A drone stands on two tubular skids. At each of four feet, a fitting joins the leg to the skid that crosses under it.

Measured from the point where both axes cross, with z up the leg:
- Leg: tube of 15.875 mm outside diameter, ending at z = 8.5 mm.
- Skid: tube of 11.11 mm, 1.5 mm wall, under a coat of paint 0.06 mm thick. It runs straight through, 10.3 degrees off square to the leg, and must not slide or turn.
- Ground: 10.5 mm below the skid's axis, set by soft foam sleeves. The leg leans 16 degrees from upright. The fitting should clear the ground until the foam has given about 2 mm.
- A sleeve begins 11 mm along the skid, on the side where skid and leg make the wider angle.
- Load: 300 N up at each foot in a hard landing.
- Mud and wet.
- 1,200 a year.

Nearly all of this shape is round about the leg's axis, so I turn it from 6061 bar and add the skid's bore afterwards, drilled in a jig at the 10.3 degree skew.

The body is 20 mm across, which stays clear of the sleeve, and steps down to 18.5 mm round the leg. The leg's socket is 16 mm in bore and 16.5 mm deep, for a glued joint. One skewed bore also sets the leg's turn: with the skid passed through before the glue hardens, the fitting lines itself up.

The skid's bore is 11.4 mm, because the painted tube measures 11.11 + 2 x 0.06 = 11.23 mm. A bore of 11.2 mm, a close fit on the bare tube, would be 0.03 mm too small for it. The set screw takes up the 0.17 mm of play. An M4 set screw enters from the side, near the height where the skid has no bending stress, so its dent does little harm.

The sole ends 7.2 mm below the crossing and has a 6 mm round. Leaning 16 degrees, it still clears the ground by 2.2 mm.

The part in CadQuery (millimetres):

```python
"""Tee. Bonded to the leg, which stands along z, and clocked by the skid; a set screw at the skid's neutral axis holds it in the close cross bore."""

import math
import cadquery as cq


def sin(degrees):
    return math.sin(math.radians(degrees))


def cos(degrees):
    return math.cos(math.radians(degrees))


def asin(value):
    return math.degrees(math.asin(value))


def atan(rise, run):
    return math.degrees(math.atan2(rise, run))


SLEEVE_D = 21
SKID_Z, FOOT_Y = SLEEVE_D / 2, 125
TEE_D, TEE_NECK_D, TEE_SHOULDER, TEE_TOP = 20, 18.5, 8, 25
TEE_SEAT, TEE_MOUTH, TEE_CROSS_BORE, LEG_BORE = 8.5, 0.4, 11.4, 16  # the skid measures 11.23 over its paint
TEE_SOLE, TEE_ROUND = 7.2, 6  # the sleeves give 2.2 before the sole meets the ground
LEG_STAND = 78
MOUNT_Y = 70
MOUNT_Z = 305
LEG_LEAN = atan(FOOT_Y - MOUNT_Y, MOUNT_Z - SKID_Z)
TEE_SKEW = asin(sin(LEG_STAND) * sin(LEG_LEAN))

r, neck, bore = TEE_D / 2, TEE_NECK_D / 2, LEG_BORE / 2
tee = (
    cq.Workplane("XZ")
    .moveTo(0, -TEE_SOLE)
    .lineTo(r - TEE_ROUND, -TEE_SOLE)
    .tangentArcPoint((r, TEE_ROUND - TEE_SOLE), relative=False)
    .lineTo(r, TEE_SHOULDER)
    .lineTo(neck, TEE_SHOULDER + 2)
    .lineTo(neck, TEE_TOP)
    .lineTo(bore + TEE_MOUTH, TEE_TOP)
    .lineTo(bore, TEE_TOP - TEE_MOUTH)
    .lineTo(bore, TEE_SEAT)
    .lineTo(0, TEE_SEAT)
    .close()
    .revolve(360, (0, 0, 0), (0, 1, 0))
)
cross = cq.Plane(origin=(0, 0, 0), xDir=(1, 0, 0), normal=(0, cos(TEE_SKEW), sin(TEE_SKEW)))
tee = tee.cut(cq.Workplane(cross).circle(TEE_CROSS_BORE / 2).extrude(TEE_D, both=True))
tee = tee.cut(cq.Workplane("YZ").circle(2).extrude(TEE_D))  # M4

result = tee
```
